An upright countershaft between two belt stages of a robot hangs in two ball bearings, which this part holds above a mounting plate. Datum: the shaft's axis and the plate's upper face, z up.

- Plate: 30 mm bore, 4 mm thick, four M4 threads on a 46 mm circle; cap screws with 7 mm heads.
- Bearings: 32 mm outside, 10 mm wide, at z 2 to 12 and 52 to 62, with a loose spacer between their outer rings. They go in from above and must stay in.
- A turning 16 mm sleeve passes through the bottom; the bearings' inner rings are 18.4 mm across. A pulley turns below z -6.
- Radial loads: 783 N on the lower bearing, 308 N on the upper.
- A motor's flat side stands 32 mm from the axis; the unit may shift 2 mm toward it.
- 500 a year.

Both bearings sit in one straight 32 mm bore, cut in one chucking, so they line up. The lower one rests on a shoulder with a 27 mm opening, clear of the inner ring. A groove at z 62 takes a standard 32 mm circlip over the upper one.

Outside, the tube is 38 mm across. The screw heads set this: on their 46 mm circle they come in to 39 mm, so they just clear it by 0.5 mm a side. The wall is 3 mm, and 2.15 mm at the groove.

The foot is a flange 56 mm across and 6 mm thick. Its 28 mm radius stays clear of the motor even after the 2 mm shift. A 3 mm spigot centres it in the plate and ends 3 mm above the pulley.

Every surface but the screw holes is round, so it is turned from 6061 bar and drilled in a jig.

CAD program (CadQuery, mm):

```python
"""Bearing housing."""

import cadquery as cq

CLEAR = {3: 3.4, 4: 4.5, 5: 5.5, 6: 6.6, 8: 9}
SLIP = 0.03  # off the shaft of a locating fit
LEAD_IN = 0.5

SERVO_40 = dict(side=40, flange=5, body=58, encoder=22, pilot=30, pilot_h=2.5, circle=46, screw=4, shaft=8, shaft_l=25, rotor=19, plug=10)

ARM_Z1 = 287
UPPER_Z = 274
UPPER_W = 11
PLATE_H = 4
PLATE_Z1 = ARM_Z1 + PLATE_H
BEARING_D = 32
BEARING_W = 10
BEARING_SPAN = 50
SPACER_L = 8
RING_SPACER_BORE = 27
BEARING_ZS = (UPPER_Z + UPPER_W + SPACER_L, UPPER_Z + UPPER_W + SPACER_L + BEARING_SPAN)
COUNTER_Z1 = BEARING_ZS[1] + BEARING_W
CUP_FLANGE_D, CUP_FLANGE_H, CUP_D, CUP_SPIGOT, CUP_Z1 = 56, 6, 38, 3, COUNTER_Z1 + 4
CLIP_D = 33.7
CLIP_GROOVE = 1.3


def lathe_profile(corners):
    """Half a section from (diameter, z) corners."""
    return cq.Workplane("XZ").polyline([(d / 2, z) for d, z in corners]).close()


def cup_corners():
    """Countershaft housing, from its plate's face up."""
    c, spigot, top = LEAD_IN, SERVO_40["pilot"] - SLIP, CUP_Z1 - PLATE_Z1
    outside = [(spigot - 2 * c, -CUP_SPIGOT), (spigot, c - CUP_SPIGOT), (spigot, 0), (CUP_FLANGE_D, 0), (CUP_FLANGE_D, CUP_FLANGE_H),
               (CUP_D, CUP_FLANGE_H), (CUP_D, top - c), (CUP_D - 2 * c, top)]
    floor = BEARING_ZS[0] - PLATE_Z1
    inside = [(BEARING_D + 2 * c, top), (BEARING_D, top - c), (BEARING_D, floor), (RING_SPACER_BORE, floor), (RING_SPACER_BORE, -CUP_SPIGOT)]
    return outside, inside


clip_groove = (
    cq.Workplane("XY", origin=(0, 0, COUNTER_Z1 - PLATE_Z1))
    .circle(CLIP_D / 2)
    .extrude(CLIP_GROOVE)
)
motor_screws = (
    cq.Workplane("XY")
    .polarArray(SERVO_40["circle"] / 2, 45, 360, 4)
    .circle(CLEAR[4] / 2)
    .extrude(CUP_FLANGE_H)
)

outside, inside = cup_corners()
cup = (
    lathe_profile(outside + inside)
    .revolve(360, (0, 0), (0, 1))
    .cut(clip_groove)
    .cut(motor_screws)
)

result = cup
```
